The motor magnet of a high-speed pump is a brittle ring that bears pressure well and tension badly. It needs a sleeve around it.

- Magnet: NdFeB, Ø45 h6 outside, Ø34.1 mm bore, 36 mm long, two poles. It stands about 80 MPa in tension.
- The magnet is later bonded to a steel shaft. The shaft grows more than the magnet and stretches it as both warm to 110 °C.
- Speed: 22,020 rpm.
- Around it stands the motor core, bore Ø50 mm. The shaft can move 0.15 mm sideways before its touchdown bearings catch it.
- The sleeve lies between magnet and core, so it must not divert the magnet's field.
- On assembly the shaft passes through a Ø50 mm bearing.
- Volume: 400 a year, one per pump.

A sleeve that merely fits would start to help only after the magnet had stretched. This one is shrunk onto the loose magnet first, so the magnet goes onto the shaft already in compression. I estimate at least 44 MPa of it at the bore, and 64 MPa of tension left when hot at speed. That is under the 80 MPa limit but close to it, and is still to be tested.

The bore is Ø44.9, up to 0.1 mm tight. Stretching by that much puts at most 0.1 / 45 x 114,000 = 253 MPa in the sleeve. Titanium grade 5 bears that easily. It is also non-magnetic, so the field passes straight through to the motor core.

The outside is Ø48, which gives a wall of 1.55 mm and leaves 1 mm to the motor core. The sleeve is a plain turned ring, 36 mm long, so it supports the magnet over its whole length.

The part in CadQuery (millimetres):

```python
"""Magnet sleeve."""

import cadquery as cq

TARGET_R = 24
MOTOR_H = 32
OVERHANG = 2
MAGNET_R = 22.5
SLEEVE_FIT = 0.05

r0 = MAGNET_R - SLEEVE_FIT
r1 = TARGET_R
height = MOTOR_H + 2 * OVERHANG

result = cq.Workplane("XY").circle(r1).circle(r0).extrude(height)
```
